- Shields the guides and belt of a linear stage from falling swarf. It stands still while a ring-shaped carriage travels along it.
- Datum: mid-width, underside of the base, base's idler-end face (y = 0).
- End caps close the body at y = 0 and 730.
- Flat seats at height 69, with M4 threads at x = ±16, y = 6 and 655.
- Base walls: inner faces at x = ±49.5, tops at 42.
- Carriage opening: 106 wide, floor at 51, roof at 76.5 in the middle and 66 at the sides.
- Inside, moving screw heads reach height 67.2 out to x = ±21.
- On the −x side a motor mount fills y = 658.5 to 726.5. It reaches in to x = −47.5 at heights up to 63.5.
- Indoors, dry. 500 a year.

The section is constant apart from the motor's corner, so this is an extrusion in 6063-T6, sawn to 729.4 mm and anodised. That length leaves 0.3 mm to each cap.

The wall is 2 mm. The outside is 103 wide and 75 high at the crown, which leaves the carriage 1.5 mm. The skirts end at 52.5, 1.5 above the carriage's floor, and overlap the base walls by 2 mm, so that swarf falls on the wall tops.

An M4 countersunk head is 2.5 mm deep, more than the wall. Two flat ribs, 10 wide, thicken the crown to 5 mm at x = ±16 and rest on the seats. Their undersides at 69 pass 1.8 above the moving screw heads.

From y = 656 to the drive end everything beyond x = −48.5 is milled away, which removes the skirt where the motor mount comes in.

The model, in FreeCAD:

```python
"""Cover. Here y = 0 lies 6 mm outside the base's idler-end face, so each y is 6 more than from the brief's datum; x and z are the same."""

import math
import FreeCAD as App
import Part
from FreeCAD import Vector

CLEAR = {3: 3.4, 4: 4.5, 5: 5.5}
BASE_W = 125
BASE_L = 730
CAP_T = 6
BASE_Y, BASE_END = CAP_T, CAP_T + BASE_L
SIDE = BASE_W / 2
COVER_W, COVER_TOP, COVER_SHOULDER, COVER_SKIRT, COVER_T, COVER_R = 103, 75, 65, 52.5, 2, 3.5
COVER_PLAY = 0.3  # to each cap
COVER_L = BASE_L - 2 * COVER_PLAY
CROWN_R = ((COVER_W / 2) ** 2 + (COVER_TOP - COVER_SHOULDER) ** 2) / (2 * (COVER_TOP - COVER_SHOULDER))
COVER_LINE_X, COVER_LINE_R = 35, 0.5
COVER_SEAT, COVER_RIB_W = 69, 10  # flat ribs that rest on end block and drive housing
COVER_SCREW_X, COVER_SCREW_Y, COVER_HEAD_Z = 16, (12, 661), 73.4
CSK_D = 9  # ISO 10642 M4
DRIVE_Y = 698.5
MOUNT_W = 68
WALL_CUT_Y = DRIVE_Y - MOUNT_W / 2 - 0.5
SKIRT_CUT_X, SKIRT_CUT_Y, SKIRT_CUT_R = -48.5, WALL_CUT_Y - 2, 4.5  # the mount passes the cover's skirt
REAR = Vector(0, 1, 0)
COVER_Y = BASE_Y + COVER_PLAY


def crown(gap, bottom, radius):
    """The cover's outline, larger by gap, down to bottom, as a solid of the cover's length."""
    half, r = COVER_W / 2 + gap, CROWN_R + gap
    crown_z = COVER_TOP - CROWN_R
    # centre of the shoulder's rounding, tangent to the side and the crown
    x = half - radius
    z = crown_z + math.sqrt((r - radius) ** 2 - x * x)
    angle = math.atan2(z - crown_z, x)

    def rounding(side, a):
        return Vector(side * (x + radius * math.cos(a)), COVER_Y, z + radius * math.sin(a))

    right = [rounding(1, a) for a in (0, angle / 2, angle)]
    left = [rounding(-1, a) for a in (angle, angle / 2, 0)]
    skirt = Part.makePolygon([left[2], Vector(-half, COVER_Y, bottom), Vector(half, COVER_Y, bottom), right[0]])
    arcs = [
        Part.Arc(*right).toShape(),
        Part.Arc(right[2], Vector(0, COVER_Y, COVER_TOP + gap), left[0]).toShape(),
        Part.Arc(*left).toShape(),
    ]
    return Part.Face(Part.Wire(skirt.Edges + arcs)).extrude(REAR * COVER_L)


def cover_profile():
    shell = crown(0, COVER_SKIRT, COVER_R).cut(crown(-COVER_T, COVER_SKIRT - 1, COVER_R - COVER_T))
    skirt_edges = [e for e in shell.Edges
                   if abs(e.CenterOfMass.z - COVER_SKIRT) < 1e-3 and abs(e.Length - COVER_L) < 1e-3]
    shell = shell.makeFillet(COVER_T / 4, skirt_edges)
    ribs = [Part.makeBox(COVER_RIB_W, COVER_L, COVER_TOP - COVER_SEAT - COVER_T,
                         Vector(x - COVER_RIB_W / 2, COVER_Y, COVER_SEAT))
            for x in (-COVER_SCREW_X, COVER_SCREW_X)]
    shell = shell.multiFuse(ribs).removeSplitter()
    line_z = COVER_TOP - CROWN_R + math.sqrt(CROWN_R ** 2 - COVER_LINE_X ** 2) + COVER_LINE_R / 3
    for x in (-COVER_LINE_X, COVER_LINE_X):
        shell = shell.cut(Part.makeCylinder(COVER_LINE_R, COVER_L, Vector(x, COVER_Y, line_z), REAR))
    return shell


def skirt_cut():
    block = Part.makeBox(SKIRT_CUT_X + SIDE, BASE_END + 10 - SKIRT_CUT_Y, COVER_TOP - COVER_SKIRT,
                         Vector(-SIDE, SKIRT_CUT_Y, COVER_SKIRT))
    corner = [e for e in block.Edges
              if abs(e.CenterOfMass.x - SKIRT_CUT_X) < 1e-3 and abs(e.CenterOfMass.y - SKIRT_CUT_Y) < 1e-3]
    return block.makeFillet(SKIRT_CUT_R, corner)


rise = COVER_TOP - COVER_HEAD_Z
neck = (CLEAR[4] - CSK_D) / 2
countersunk = Part.makeCone(CLEAR[4] / 2, CSK_D / 2 + rise, rise - neck, Vector(0, 0, neck)).fuse(
    Part.makeCylinder(CLEAR[4] / 2, neck - (COVER_SEAT - COVER_HEAD_Z), Vector(0, 0, COVER_SEAT - COVER_HEAD_Z)))

cover = cover_profile().cut(skirt_cut())
for s in (-1, 1):
    for y in COVER_SCREW_Y:
        cover = cover.cut(countersunk.translated(Vector(s * COVER_SCREW_X, y, COVER_HEAD_Z)))

result = cover.removeSplitter()
Part.show(result)
```
